Front panel of a one-unit 19-inch sound module; 4,000 a year, with little metal wasted. Millimetres from the centre of its front face: x right, z up, y back.
- Rack: M6 screws at 465.1 x 31.75, pitch 44.45.
- It is held on a steel channel with outer faces at z -18.2 and +17.8, front edges at y 5, back at y 25. The upper flange is stiff, the lower soft. M3 threads at x 0 and ±175, at y 18 (top) and y 10 (bottom).
- Cover: roof underside z 20.3, 1 thick, front edge y 9.3; inner sides x ±214. Floor edge y 13.5.
- Openings for: display, x -98.8 to 7.8, z ±14.8, with keys beside it up to x 71.5; more keys, x 88.5 to 167.5; all keys z ±14.5. Headphone nose Ø11 at (-189, -5). Knob Ø13 at (-143, -5). Button surround 20.6 x 17.2 at (195, -7). Lamp window 5.1 x 2.1 at (195, 10).

The panel needs a stiff face and two flanges that grip the channel along its whole width. That is one constant section, so I extrude it in aluminium 6063, saw it to 480 mm, mill, drill and paint it. Milling it from solid would start from about five times the metal.

The face is 3 mm thick and 44 mm high, inside the rack pitch. The 2.5 mm ledge lies on the stiff upper flange, sets the height and fills the space up to the cover. Its three screws are countersunk, since the cover lies on top. The 1.8 mm sill keeps 0.2 mm of play under the soft flange. Both have lead-ins, so the panel slides on.

The flanges end at x ±213, 1 mm inside the cover's sides, and leave flat ears. Slots of 11 x 6.8 mm take the M6 screws. Knob, headphone nose and keys get at least 0.5 mm all round.

The part in FreeCAD (millimetres):

```python
"""Front panel. Its front face is y = 0; z counts from under the case's feet, 24.2 mm below the centre of that face."""

import FreeCAD as App
import Part
from FreeCAD import Vector

CASE_W = 430
T, BEND_R = 1, 1  # sheet and inside bend radius
FOOT_H = 5
FLOOR = FOOT_H + T  # inside face
ROOF = FLOOR + 38.5  # inside face
SIDE = CASE_W / 2 - T  # inside face of the cover
INNER_X = SIDE - BEND_R  # half width of what lies inside the cover
M3_CLEAR = 3.4
FLOOR_Y = 13.5  # front edge of the floor
PANEL_W, PANEL_H, PANEL_T, PANEL_R, MID = 480, 44, 3, 1, FLOOR + 18.2
RACK_X, RACK_Z, RACK_SLOT = 231, 31.75, (11, 6.8)
LEDGE_Y, LEDGE_T, SILL_T, LEAD_IN = 9, 2.5, 1.8, 1  # flanges that hold the panel bracket
SILL_PLAY = 0.2
SILL_Z = FLOOR - SILL_PLAY - SILL_T  # underside
WEB_Y = 24
CHANNEL_TOP = ROOF - LEDGE_T
PANEL_SCREWS, LEDGE_SCREW_Y, SILL_SCREW_Y = (-175, 0, 175), 18, 10
SUNK_D = 6.72  # ISO 10642 M3 head
PHONES_X, KNOB_X, KNOB_Z = -189, -143, MID - 5
POWER_X, POWER_Z, LAMP_Z = 195, MID - 7, MID + 10
PHONES_HOLE, KNOB_HOLE, POWER_HOLE, LAMP_HOLE = 12, 14, (21, 17.6), (5.5, 2.5)
WINDOWS, WINDOW_H, WINDOW_R = [(-99, 72), (88, 168)], 30, 1.5


def panel_section():
    low, high, sill_y, sill, ledge = MID - PANEL_H / 2, MID + PANEL_H / 2, FLOOR_Y - 0.5, SILL_Z + SILL_T, CHANNEL_TOP
    return [(0, low), (PANEL_T, low), (PANEL_T, SILL_Z), (sill_y, SILL_Z), (sill_y, sill - LEAD_IN / 2),
            (sill_y - LEAD_IN, sill), (PANEL_T, sill), (PANEL_T, ledge), (WEB_Y - 2 * LEAD_IN, ledge), (WEB_Y, ledge + LEAD_IN),
            (WEB_Y, ROOF), (LEDGE_Y, ROOF), (LEDGE_Y, ROOF + T), (PANEL_T, ROOF + T), (PANEL_T, high), (0, high)]


def corner_edges(shape):
    """The edges that run through the thickness of the panel."""
    return [e for e in shape.Edges if abs(e.CenterOfMass.y - PANEL_T / 2) < 0.01]


def window(x, z, width, height):
    """A cutter for a rounded opening in the panel."""
    box = Part.makeBox(width, PANEL_T, height, Vector(x - width / 2, 0, z - height / 2))
    return box.makeFillet(WINDOW_R, corner_edges(box))


def slot(x, z, length, width):
    """A cutter for a level slot with round ends in the panel."""
    r = width / 2
    a = length / 2 - r
    wire = Part.Wire([
        Part.makeLine(Vector(x - a, 0, z - r), Vector(x + a, 0, z - r)),
        Part.Arc(Vector(x + a, 0, z - r), Vector(x + a + r, 0, z), Vector(x + a, 0, z + r)).toShape(),
        Part.makeLine(Vector(x + a, 0, z + r), Vector(x - a, 0, z + r)),
        Part.Arc(Vector(x - a, 0, z + r), Vector(x - a - r, 0, z), Vector(x - a, 0, z - r)).toShape(),
    ])
    return Part.Face(wire).extrude(Vector(0, PANEL_T, 0))


points = [Vector(-PANEL_W / 2, y, z) for y, z in panel_section()]
panel = Part.Face(Part.makePolygon(points + points[:1])).extrude(Vector(PANEL_W, 0, 0))
for x in (-INNER_X - PANEL_W, INNER_X):
    panel = panel.cut(Part.makeBox(PANEL_W, WEB_Y - PANEL_T, 2 * MID, Vector(x, PANEL_T, 0)))
panel = panel.removeSplitter()
panel = panel.makeFillet(PANEL_R, corner_edges(panel))

for x in (-RACK_X, RACK_X):
    for z in (MID - RACK_Z / 2, MID + RACK_Z / 2):
        panel = panel.cut(slot(x, z, *RACK_SLOT))
for left, right in WINDOWS:
    panel = panel.cut(window((left + right) / 2, MID, right - left, WINDOW_H))
panel = panel.cut(window(POWER_X, POWER_Z, *POWER_HOLE))
panel = panel.cut(slot(POWER_X, LAMP_Z, *LAMP_HOLE))
for x, d in ((PHONES_X, PHONES_HOLE), (KNOB_X, KNOB_HOLE)):
    panel = panel.cut(Part.makeCylinder(d / 2, PANEL_T, Vector(x, 0, KNOB_Z), Vector(0, 1, 0)))

for x in PANEL_SCREWS:
    panel = panel.cut(Part.makeCylinder(M3_CLEAR / 2, LEDGE_T, Vector(x, LEDGE_SCREW_Y, CHANNEL_TOP)))
    panel = panel.cut(Part.makeCone(0, SUNK_D / 2, SUNK_D / 2, Vector(x, LEDGE_SCREW_Y, ROOF - SUNK_D / 2)))
    panel = panel.cut(Part.makeCylinder(M3_CLEAR / 2, SILL_T, Vector(x, SILL_SCREW_Y, SILL_Z)))

result = panel.removeSplitter()
Part.show(result)
```
